Each leg of a walking toy needs a slim connecting member that keeps the foot level with the trunk. It joins a fixed 3 mm steel rod behind the hip to a 3 mm steel pin behind the ankle, 85 mm below. It swings 8° each way, once a second.

From the upper axis, and from the side facing the robot's middle:

- Thickness: at the upper eye, a rib of the outer leg shell stops you at 3.8 mm. Between 10 and 70 mm down, that shell leaves 6 mm. At the bottom the foot's pocket is 4.1 mm wide, and its floor lies 2.7 mm below the pin's axis.
- Front to back: the battery bay leaves 2.9 mm ahead of the line between the axes. Between 12 and 48 mm down, the shell leaves 2.4 mm behind it.

A child pressing on toe or heel loads it with up to 85 N, in tension or compression. Free play shows up as a wobbling trunk, so keep it small. There is no lubrication later. Two per toy make 200,000 a year.

Acetal is the choice, as it runs on steel pins without later greasing, and moulding sets the 85 mm between the eyes in every piece. The bores are 3.1 mm: 0.1 mm of play turns freely and keeps the wobble low.

Compression governs the bar. It is 4.2 mm wide, close to what the shell and bay allow. The rib and the foot's pocket keep the eyes to 3.6 mm thick, but a bar of that thickness throughout is too weak. Pinned at both ends, it would buckle front to back at about π² × 2,700 × 20.8/85² = 77 N. Sideways the play lets the eyes tilt on their pins, and it could start to bow at π² × 2,700 × 12.9/85² = 48 N. Both are short of the 85 N.

So the bar is 5 mm thick from 10 to 70 mm below the upper axis. The added 1.4 mm is on its outer side, and stays 1 mm clear of the shell. Front to back it now buckles at π² × 2,700 × 28.3/85² = 104 N, less 2% for the thinner ends, or 102 N. Sideways it starts to bow at π² × 2,700 × 34.1/85² = 126 N, less 7% for the ends, or 117 N. The thick part's middle lies 0.3 mm outside that of the eyes' bearings, but these are 3.3 mm long, so the load can still pass straight down the bar. Front to back that leaves 20% over the 85 N, to be confirmed by a hard press on the first mouldings.

A groove 1.4 mm wide, 3.6 mm deep in the thick part and 2.2 mm toward the eyes, makes the bar a channel with 1.4 mm walls all round. It cools evenly and stays straight, and the material left out lies near the middle, where it adds only 2.5% to the stiffness front to back; sideways, the groove costs 20%. The groove stops 4 mm short of each axis.

The eyes are 5 mm across, which clears the pocket's floor by 0.2 mm. Tension leaves 6.6 mm² beside the pin: 85/6.6 = 13 MPa.

CAD program (CadQuery, mm):

```python
"""Link. The parallelogram's second side, a channel, about its upper eye."""

import cadquery as cq

DRAFT = 1.0
HIP_Z, ANKLE_Z = 110, 25
LEG = HIP_Z - ANKLE_Z
LEAD_IN = 0.3
CLOSE_PLAY = 0.1  # play on the diameter of each bore
LINK_W = 4.2
LINK_T = 3.6  # of the eyes and the bar's ends
LINK_BAR_T = 5  # of the bar between them, against buckling
LINK_BAR = (10, 70)  # where it is that thick, below the upper axis
LINK_WALL = 1.4
LINK_EYE = 5
ROD_D = 3

eyes, groove = ((0, 0), (0, -LEG)), LINK_W / 2 - LINK_WALL

link = cq.Workplane("XY", origin=(0, -LEG / 2, 0)).rect(LINK_W, LEG).extrude(LINK_BAR_T, taper=DRAFT)

# the bar's ends are cut down to the thickness of the eyes
for low, high in ((-LINK_BAR[0], LINK_W), (-LEG - LINK_W, -LINK_BAR[1])):
    link = link.cut(
        cq.Workplane("XY", origin=(0, (low + high) / 2, LINK_T))
        .rect(2 * LINK_W, abs(high - low))
        .extrude(LINK_BAR_T + 1 - LINK_T, taper=-DRAFT)
    )

link = link.union(cq.Workplane("XY").pushPoints(eyes).circle(LINK_EYE / 2).extrude(LINK_T, taper=DRAFT))

link = link.cut(
    cq.Workplane("XY", origin=(0, -LEG / 2, LINK_BAR_T))
    .rect(2 * groove, LEG - 2 * (LINK_EYE - 1))
    .extrude(LINK_WALL - LINK_BAR_T, taper=DRAFT)
)

# the bores, with a lead-in at their mouths
link = (
    link.copyWorkplane(cq.Workplane("XY", origin=(0, 0, LINK_T)))
    .pushPoints(eyes)
    .hole(ROD_D + CLOSE_PLAY)
    .faces("<Z")
    .edges("%CIRCLE")
    .edges(cq.selectors.RadiusNthSelector(0))
    .chamfer(LEAD_IN)
)

result = link
```
